Each leg of a pallet trolley is a 100 × 100 mm square steel tube with a 3 mm wall, closed at the top by the frame. Design the piece that ends it below and carries a swivel caster. The caster's plate is 3 mm thick, 100 × 85 mm, with four M8 bolts at 80 × 60 mm, put in from below. The caster presses up with about 1 kN, and its wheel stands 38 mm off the swivel's axis, in any direction. Casters must be replaceable. There are four legs a trolley, so 600 pieces a year; the finished frame is coated and used indoors.

Once the leg is closed, no spanner gets inside, so the caster's bolts need threads in the plate itself. That sets the thickness: 8 mm gives an M8 bolt one full diameter of thread.

The plate is a 100 mm square of mild steel with 6 mm corners, cut by laser to follow the tube's outline and welded round it. The threads end 44 mm from the middle, and the tube's inner face is at 47 mm, so a bolt tip that comes through stays clear of the wall.

The wheel's offset gives 1,000 × 38 = 38 Nm. Across bolts 60 mm apart that is about 320 N on each of two, little for M8. A 12 mm hole in the middle vents the leg. The four threads open into the leg too, but they are plugged against paint for coating, and without the hole the leg would then be sealed in the oven.

CAD program (build123d, mm):

```python
"""Foot plate."""

from build123d import *

QUARTERS = [(-1, -1), (1, -1), (-1, 1), (1, 1)]
PAD_T = 8
LEG = 100
TUBE_T = 3
CART_HOLES = [(a * 40, b * 30) for a, b in QUARTERS]  # caster plate 100 x 85, holes 80 x 60
CUT = Mode.SUBTRACT


def holes(d, places):
    """Round holes in the current sketch."""
    with Locations(*places):
        Circle(d / 2, mode=CUT)


with BuildPart() as part:
    with BuildSketch():
        RectangleRounded(LEG, LEG, 2 * TUBE_T)
        holes(8, CART_HOLES)
        holes(12, [(0, 0)])  # vent
    extrude(amount=PAD_T)

result = part.part
```
